In a pneumatic lock for a robot's compensation unit, this piston drives a steel stem both ways with air at up to 8 bar. Its cylinder is 20 mm in bore and 11 mm deep; heights count from the cylinder's floor. The 10.94 mm stem stands 1 mm to the -x side of the cylinder's axis, has an M5 thread in its end, and that end lies 2 mm up when locked. Unlocking lifts it 4.3 mm, until the piston meets a step at 13 mm, open from 16 to 20.4 mm across. No air may pass through the joint with the stem. Switches in the +y wall, 0.9 and 8 mm up, must sense a 2 × 3 mm magnet in one of the two pistons in each unit. The yearly need is 1,200.

Low mass and a plain round shape suit 7075-T6, turned from bar and hard anodised. The stem does the guiding, so the piston is 19.8 mm across and its 0.2 mm of play takes up the tolerance of the offset.

At 7.7 mm high it starts 1 mm above the floor and meets the step after 4.3 mm. The top 2 mm taper to 17.5 mm, so only the taper enters the upper pocket. A groove with a 17 mm root takes a four-lobed ring.

An 11 mm pilot, 1 mm deep and bored 1 mm off centre, locates the stem. Inside it an 8.8 mm seat holds an O-ring that shuts the countersunk M5 hole. The offset also stops the piston turning by more than about 6°, which keeps the magnet facing the switches. Both pistons get the magnet's hole, so there is one piece to make; 0.4 mm of metal remains below it.

The model, in FreeCAD:

```python
"""Cylinder piston; z = 0 is its underside, 1 mm above the cylinder's floor when locked."""

import FreeCAD as App
import Part
from FreeCAD import Vector
import math

BREAK = 0.3
DRILL_POINT, JIG_POINT = 140, 118
CLEAR_D = {4: 4.5, 5: 5.5, 6: 6.6}
GROOVE_DEPTH = 1.2
LOCK_BORE = 20
LOCK_OFFSET = 1  # each cylinder stands off its stem's axis: the piston goes in one way only and turns 6 degrees at most
LOCK_PLAY = 0.2  # the stem guides; the piston's play takes up the offset's tolerance
PISTON_H = 7.7
PISTON_CROWN_D, PISTON_TAPER_H = 17.5, 2
PISTON_GROOVE_Z = 3.9
PISTON_DISH_D, PISTON_DISH_DEPTH = 15, 2
PISTON_SCREW = 5
PISTON_HEAD_H = 2.8
STEM_BORE = 11
STEM_PILOT = 1  # the stem's end sits in the piston
JOINT_SEAT_D = 8.8
QUAD_GROOVE_W = 2.2
QUAD_GLAND = 1.5
MAGNET_Z = 1.4
MAGNET_HOLE_D, MAGNET_HOLE_DEPTH = 2.05, 3.2
PISTON_D = LOCK_BORE - LOCK_PLAY
PISTON_SINK_D = PISTON_SCREW + 2 * PISTON_HEAD_H
STEM_AT = Vector(-LOCK_OFFSET, 0, 0)  # in the cylinder piston


def rim(piece, d, z):
    """The round edge of diameter d at height z."""
    rounds = [e for e in piece.Edges if isinstance(e.Curve, Part.Circle)]
    return [e for e in rounds if abs(e.Curve.Radius - d / 2) < 1e-4 and abs(e.Curve.Center.z - z) < 1e-4]


def cone_h(d, angle):
    """Height of a cone of that diameter and included angle."""
    return d / 2 / math.tan(math.radians(angle / 2)) if angle < 180 else 0


def drilled(*steps, mouth=0, mouth_angle=90, point=DRILL_POINT):
    """A hole down from the origin, with a chamfered mouth; steps are (diameter, depth), and point 180 is a flat floor."""
    r = steps[0][0] / 2
    outline = [(0, 0), (r + mouth, 0)]
    z = -cone_h(2 * mouth, mouth_angle)
    for d, depth in steps:
        outline += [p for p in ((d / 2, z), (d / 2, -depth)) if p != outline[-1]]
        z = -depth
    outline.append((0, z - cone_h(steps[-1][0], point)))
    outline.append(outline[0])
    profile = Part.Face(Part.makePolygon([Vector(x, 0, z) for x, z in outline]))
    return profile.revolve(Vector(0, 0, 0), Vector(0, 0, 1), 360)


def groove(inner, outer, z, height):
    """A ring-shaped cut between two diameters, from z upward."""
    base = Vector(0, 0, z)
    return Part.makeCylinder(outer / 2, height, base).cut(Part.makeCylinder(inner / 2, height, base))


taper_z = PISTON_H - PISTON_TAPER_H
piston = Part.makeCylinder(PISTON_D / 2, taper_z)
piston = piston.fuse(Part.makeCone(PISTON_D / 2, PISTON_CROWN_D / 2, PISTON_TAPER_H, Vector(0, 0, taper_z)))
piston = piston.removeSplitter()
piston = piston.makeChamfer(BREAK, rim(piston, PISTON_D, 0))
piston = piston.cut(groove(LOCK_BORE - 2 * QUAD_GLAND, LOCK_BORE, PISTON_GROOVE_Z - QUAD_GROOVE_W / 2, QUAD_GROOVE_W))
dish = drilled((PISTON_DISH_D, PISTON_DISH_DEPTH), point=180)
piston = piston.cut(dish.translated(Vector(0, 0, PISTON_H)))

# Screw and pilot lie on the stem's axis
down = Vector(0, 0, -1)
screw_at = STEM_AT + Vector(0, 0, PISTON_H - PISTON_DISH_DEPTH)
piston = piston.cut(Part.makeCylinder(CLEAR_D[PISTON_SCREW] / 2, PISTON_H, screw_at, down))
piston = piston.cut(Part.makeCone(PISTON_SINK_D / 2, 0, cone_h(PISTON_SINK_D, 90), screw_at, down))
pilot = drilled((STEM_BORE, STEM_PILOT), (JOINT_SEAT_D, STEM_PILOT + GROOVE_DEPTH), mouth=BREAK, point=180)
underside = App.Placement(STEM_AT, App.Rotation(Vector(1, 0, 0), 180))
piston = piston.cut(pilot.transformed(underside.toMatrix()))

magnet_hole = drilled((MAGNET_HOLE_D, MAGNET_HOLE_DEPTH), point=JIG_POINT)
side = App.Placement(Vector(0, PISTON_D / 2, MAGNET_Z), App.Rotation(Vector(1, 0, 0), -90))
piston = piston.cut(magnet_hole.transformed(side.toMatrix()))

result = piston.removeSplitter()
Part.show(result)
```
